Heights are from the shaft's flange face.
- The piece carries a bearing set and a motor stator on one axis of a calibration table.
- Bearings: 140 outside, 70 long, from 40 up, with 1.5 of room at each end. The load's direction turns round their seat. In two hosts ground shims fill the room, so that the cap nips the outer rings. In the third, the one set true at assembly, the rings float, and their load only reverses.
- Bearing cap: 158 across, on a face at 114, six M4 on radius 75.
- Stator: 210 across, from 138 to 208, to be bonded; windings 200 across, 14 beyond each end.
- Host: bore 226.1 (226.7 in one, which is set true at assembly), face at 210, eight M8 and a 6 mm dowel on radius 122. One host has a second wall, with a 184 bore from 50 to 62, to steady an overhung table.
- Seal ring: bore 176, on a face at 30, four M4 on radius 79.
- End plate: spigot 210, six M5 on radius 122.
- Load: 370 N m tilting, 175 N m motor torque.
- 15 to 30 °C. 60 a year.

Bearings and stator need one common centre, so one piece holds both, bored from the same side.

Grey iron grows almost like the steel bearings. Aluminium would open a 140 mm seat by 140 × 11e-6 × 15 = 0.023 mm more than the rings over the laboratory's range. A cast blank is turned all over, and the bearing seat and land are ground.

Because the load turns in the seat, loose rings would creep and rock. The bore is 140.01 within 0.006, ground to its measured bearings for 0.013 to 0.017 play, which limits rocking. Play cannot stop creep: the cap does that, as it nips the rings through the shims against an 8.5 mm lip at the nose. Where the rings float, the load only reverses and gives them little cause to creep.

The stator bore is 210.15, which leaves room for adhesive, with a ledge at 138. The wall round it is 7.9 mm. A 264 × 16 flange takes the host's screws, with heads sunk 9 mm under the end plate.

A land of 184.04, from 46 to 94, is shrunk into the second wall, so flange and land together resist tilting. In the other hosts it stands free.

The part in CadQuery (millimetres):

```python
"""Small sleeve."""

import cadquery as cq

PITCH = {3: 0.5, 4: 0.7, 5: 0.8, 6: 1, 8: 1.25, 10: 1.5, 12: 1.75, 16: 2, 20: 2.5}
TAP_DRILL = {3: 2.5, 4: 3.3, 5: 4.2, 6: 5, 8: 6.8, 10: 8.5, 12: 10.2, 16: 14, 20: 17.5}
CLEARANCE = {3: 3.4, 4: 4.5, 5: 5.5, 6: 6.6, 8: 9, 10: 11, 12: 13.5, 16: 17.5}
COUNTERBORE = {4: 8, 5: 10, 6: 11, 8: 15, 10: 18, 12: 20, 16: 28}
LEAD_IN = 1
WINDING_RIM = 5
CAP_SPIGOT = 4
SLEEVE_WEB = 20
FLOAT = 1.5
BOND_GAP = 0.15
NOSE_PLAY = 0.15
LAND_D, LAND_Z, LAND_GRIP = 184, 46, 0.04  # the land, by which one host's second wall holds the table's shaft square

# axes 2 and 3: bearings 71920, motor 210 x 70
bore, outside, seat_play = 100, 140, 0.01
bearing_w, spacer, bearing_z, ball = 20, 30, 40, 12.7
nose_z, nose_d, ring_r = 30, 176, 79
cap_r, cap_screw = 75, 4
stator_d, stack_z = 210, 138
sleeve, seat_z, rim, rim_t, rim_r = 226, 210, 264, 16, 122

bearing_top = bearing_z + 2 * bearing_w + spacer
cap_z = bearing_top + CAP_SPIGOT
sleeve_top = seat_z + rim_t
RIM_SINK = 9  # counterbores in a sleeve's flange


def section(points):
    """The half section of a turned piece from (radius, z) or (radius, z, chamfer)."""
    outline = []
    for k, (r, z, *cut) in enumerate(points):
        corner = cq.Vector(r, z)
        if not cut:
            outline.append(corner)
            continue
        for neighbour in (points[k - 1], points[(k + 1) % len(points)]):
            along = (cq.Vector(*neighbour[:2]) - corner).normalized()
            outline.append(corner + along * cut[0])
    return cq.Workplane("XZ").polyline(outline).close()


def tapped(size, depth, z, radius, count, start=0, into=-1):
    """A circle of threads; they are plain, over a tap drill three pitches deeper."""
    def bores(d, length):
        return (
            cq.Workplane("XY", origin=(0, 0, z))
            .polarArray(radius, start, 360, count)
            .circle(d / 2)
            .extrude(into * length)
        )

    return bores(size, depth).union(bores(TAP_DRILL[size], depth + 3 * PITCH[size]))


def ring_face():
    """Diameter at which the bearing's outer ring ends toward the balls."""
    pitch = (bore + outside) / 2
    return pitch + 0.6 * ball


stop, seat, stator = ring_face() / 2 // 1 + 2, (outside + seat_play) / 2, (stator_d + BOND_GAP) / 2
ledge, web = stator_d / 2 - WINDING_RIM + 1, cap_z - SLEEVE_WEB
nose, land = (nose_d - NOSE_PLAY) / 2, (LAND_D + LAND_GRIP) / 2

points = [
    (stop, nose_z, 0.5),
    (nose, nose_z, LEAD_IN),
    (nose, LAND_Z),
    (land, LAND_Z, LEAD_IN),
    (land, web),
    (sleeve / 2, web, 2 * LEAD_IN),
    (sleeve / 2, seat_z),
    (rim / 2, seat_z, 0.5),
    (rim / 2, sleeve_top, 0.5),
    (stator, sleeve_top, LEAD_IN),
    (stator, stack_z),
    (ledge, stack_z),
    (ledge, cap_z),
    (seat, cap_z, LEAD_IN),
    (seat, bearing_z - FLOAT),
    (stop, bearing_z - FLOAT),
]

piece = section(points).revolve(360, (0, 0, 0), (0, 1, 0))

# flange screws
top = cq.Workplane("XY", origin=(0, 0, sleeve_top))
flange_screws = top.polarArray(rim_r, 22.5, 360, 8)
piece = piece.cut(flange_screws.circle(CLEARANCE[8] / 2).extrude(-rim_t))
piece = piece.cut(flange_screws.circle(COUNTERBORE[8] / 2).extrude(-RIM_SINK))

# flange dowel: the hole is round, as a jig for reaming a host's hole once the sleeve is set in it
piece = piece.cut(top.center(rim_r, 0).circle(6 / 2).extrude(-rim_t))

# plate screws
piece = piece.cut(tapped(5, 11, sleeve_top, rim_r, 6, 30))

# cap screws
piece = piece.cut(tapped(cap_screw, 12, cap_z, cap_r, 6))

# labyrinth screws
piece = piece.cut(tapped(4, 10, nose_z, ring_r, 4, 45, into=1))

result = piece
```
